- Seals the removable fill cover on top of a pump casing.
- Datum: the cover's axis.
- Below: a machined iron face round an 80 mm port.
- Above: a flat iron cover, 133 mm across, with a central spigot 76 mm across and 4 mm long that dips into the port.
- One central screw presses the cover down with up to 7 kN.
- Pressure inside reaches 5.9 bar, with sewage, some oil and 60 °C.
- The cover comes off for refilling, so the seal must survive reuse and be easy to put back in place.
- 1,000 a year, plus spares.

A plain flat ring is enough, because the cover's spigot can centre it. The 77 mm hole slips over the 76 mm spigot with 0.5 mm to spare all round. The outside is 100 mm, 16.5 mm inside the cover's edge, so no rubber sticks out to be torn.

I use 1 mm nitrile sheet, which stands oil and sewage and can be reused; I allow for it to squeeze to 0.8 mm. It is cut on a steel-rule die.

The ring is narrow so that the screw can press it hard enough. It bears on 2,830 mm² outside the port. At 5.9 bar the port lifts the cover with 2.97 kN, so the full 7 kN leaves 4.03 kN, or 1.4 MPa on the rubber. That is over twice the liquid's 0.59 MPa. A ring of 131 mm, almost out to the cover's edge, would spread the same force over 8,450 mm²; that leaves 0.48 MPa, less than the liquid's pressure, and it could leak. The joint still has to be tested.

The part in FreeCAD (millimetres):

```python
"""Fill gasket."""

import FreeCAD as App
import Part
from FreeCAD import Vector

GASKET_T = 1
FILL_GASKET_OD = 100  # narrow, so that the screw presses it harder than the liquid does
FILL_GASKET_ID = 77

outer = Part.makeCylinder(FILL_GASKET_OD / 2, GASKET_T / 2)
inner = Part.makeCylinder(FILL_GASKET_ID / 2, GASKET_T / 2)
upper = outer.cut(inner)
lower = upper.translated(Vector(0, 0, -GASKET_T / 2))

result = upper.fuse(lower)
Part.show(result)
```
